A lift carriage weighing 9 N with its load is driven by an 8 mm screw, and this part joins the screw's plastic nut to the carriage, at 1,200 a year. With the screw axis as datum and z toward the carriage, the carriage offers a flat upward-facing end from z 11 to 19 with two M3 threads at z 15, 8 mm either side of the axis; the nut has a 10.2 mm body 11.5 mm long and a flange 22 mm across, cut to 12 mm along z, with two 3.8 mm holes 16 mm apart, must be able to shift 0.4 mm each way until it is tightened, and goes on from below, the carriage's side. Thrust reaches 200 N at stall, and at the top of travel a 6 mm rubber buffer strikes the upper face at z 15, on the centre line.

The nut's thrust acts 15 mm from the carriage's screws, so the part is a small bracket in bending. A plate of 6061, 24 × 29 mm and 6 mm thick, carries up to 200 N × 15 mm at the carriage's screws. Their holes leave 17.2 mm of its width, a section modulus of 103 mm³, so that is 29 MPa.

The bore is 11 mm for the 10.2 mm body, which gives the 0.4 mm of float. The nut's two M3 threads go right through the plate. Its flange lies on the lower face, so the carriage's weight rests on the flange and does not hang on the nut's screws.

The buffer lands between the two carriage screws, with about 2 mm to each head. All holes run one way, so they and the outline are milled in one set-up and the back is then faced. A lead-in at the bore's mouth helps the nut in.

CAD program (build123d, mm):

```python
"""Nut plate. Origin: on the screw's axis, in the upper face; x points down, and z toward the carriage."""

from typing import NamedTuple
from build123d import *

PITCH = {2: 0.4, 2.5: 0.45, 3: 0.5}
CLEARANCE = {2: 2.4, 2.5: 2.9, 3: 3.4}
COUNTERBORE = {2: 4.2, 3: 6.0}
LEAD_IN = 0.3
SHEET = 2
PLATE = 6
CORNER = 1.5
GUIDE_H = 10
FRAME_X = 101
DECK_Z = 59
DECK_UNDER = DECK_Z - SHEET
LIFT_RAIL_Y = -4
LIFT_MOTOR_AT = Vector(-FRAME_X - SHEET, -6, 28)
LIFT_NUT = (22, 3.5, 10.2, 11.5, 16, 12)  # flange across and thick, body across and long, hole circle, flange's flats
YOKE_AT = Vector(58, LIFT_RAIL_Y, DECK_UNDER - GUIDE_H)  # the middle of the block's mounting face
YOKE_X = (-26, 20)
YOKE_T = 8
LIFT_NUT_AT = Vector(YOKE_AT.X + YOKE_X[0] - PLATE, LIFT_MOTOR_AT.Y, LIFT_MOTOR_AT.Z)
NUT_PLATE_W, NUT_PLATE_DROP, NUT_PLAY = 24, 10, 0.8  # the nut floats 0.4 each way until it is tightened
LIFT_NUT_FACE = LIFT_NUT_AT + Vector(PLATE, 0, 0)
BUFFER_Z = YOKE_AT.Z - YOKE_T / 2
X = Vector(1, 0, 0)
Y = Vector(0, 1, 0)


class Fixing(NamedTuple):
    """Like screws or pins: where their heads bear, the way the heads face, and the thickness that they pass before the thread."""

    standard: str
    d: float
    length: float
    grip: float
    way: Vector
    seats: list

    @property
    def name(self):
        return f"{self.standard} {'' if self.standard == DOWEL else 'M'}{self.d:g}x{self.length:g}"

    def places(self, origin=(0, 0, 0), down=0.0):
        return [facing(self.way, Vector(seat) - Vector(origin) - self.way * down) for seat in self.seats]


def facing(way, point, across=None):
    """A place whose z axis points the given way."""
    return Plane(point, across or (Y if abs(way.X) > 0.9 else X), way).location


def pair(middle, a):
    return [middle - a / 2, middle + a / 2]


CAP = "ISO4762"
DOWEL = "ISO2338"
NUT_PLATE_SCREWS = Fixing(CAP, 3, 12, PLATE, -X, pair(Vector(LIFT_NUT_AT.X, LIFT_NUT_AT.Y, BUFFER_Z), Y * LIFT_NUT[4]))
LIFT_NUT_SCREWS = Fixing(CAP, 3, 10, LIFT_NUT[1], X, pair(LIFT_NUT_FACE + X * LIFT_NUT[1], Y * LIFT_NUT[4]))


def bore(places, d, depth, mode=Mode.SUBTRACT):
    """Round holes (or pins) that run down from the places."""
    with Locations(*places):
        Cylinder(d / 2, depth, align=(Align.CENTER, Align.CENTER, Align.MAX), mode=mode)


def lead_in(places, d):
    with Locations(*places):
        Cone(d / 2 - LEAD_IN, d / 2 + LEAD_IN, 2 * LEAD_IN, align=(Align.CENTER, Align.CENTER, Align.MAX), mode=Mode.SUBTRACT)


def clearance_holes(fixing, origin=(0, 0, 0), sunk=0.0):
    bore(fixing.places(origin), CLEARANCE[fixing.d], fixing.grip)
    if sunk:
        bore(fixing.places(origin, -sunk), COUNTERBORE[fixing.d], sunk)


def tapped_holes(fixing, origin=(0, 0, 0), through=0.0):
    """Threads two pitches longer than the screws need, over three pitches more of tap drill; or right through."""
    pitch, mouths = PITCH[fixing.d], fixing.places(origin, fixing.grip)
    depth = through or fixing.length - fixing.grip + 2 * pitch
    bore(mouths, fixing.d, depth)
    if not through:
        bore(mouths, fixing.d - pitch, depth + 3 * pitch)


def outline(*corners):
    """A polygon. A third number at a corner is a radius if positive, a chamfer if negative."""
    with BuildSketch() as sketch:
        with BuildLine():
            Polyline(*[c[:2] for c in corners], close=True)
        make_face()
        for c in corners:
            if len(c) > 2:
                vertex = sketch.vertices().sort_by_distance(Vector(*c[:2]))[0]
                fillet(vertex, c[2]) if c[2] > 0 else chamfer(vertex, -c[2])
    return sketch.sketch


def oblong(x, y, corner=None):
    return outline(*[(*p, corner) if corner else p for p in ((x[0], y[0]), (x[1], y[0]), (x[1], y[1]), (x[0], y[1]))])


def along(axis, sketch, span, mode=Mode.ADD):
    """Extrudes a sketch along X (drawn in y, z), Y (drawn in x, z) or Z (drawn in x, y) over a span."""
    plane = Plane.YZ if axis is X else Plane.XZ if axis is Y else Plane.XY
    extrude(Plane(axis * min(span), plane.x_dir, plane.z_dir) * sketch, abs(span[1] - span[0]), dir=axis, mode=mode)


def around(middle, size):
    return middle - size / 2, middle + size / 2


# Joins the lift nut to the yoke; in the analyser it rests on the nut's flange
with BuildPart() as plate:
    along(X, oblong(around(0, NUT_PLATE_W), (-NUT_PLATE_DROP, YOKE_AT.Z - LIFT_NUT_AT.Z), -CORNER), (0, PLATE))
    mouth = [facing(X, (PLATE, 0, 0))]
    bore(mouth, LIFT_NUT[2] + NUT_PLAY, PLATE)
    lead_in(mouth, LIFT_NUT[2] + NUT_PLAY)
    clearance_holes(NUT_PLATE_SCREWS, LIFT_NUT_AT)
    tapped_holes(LIFT_NUT_SCREWS, LIFT_NUT_AT, through=PLATE)

result = plate.part
```
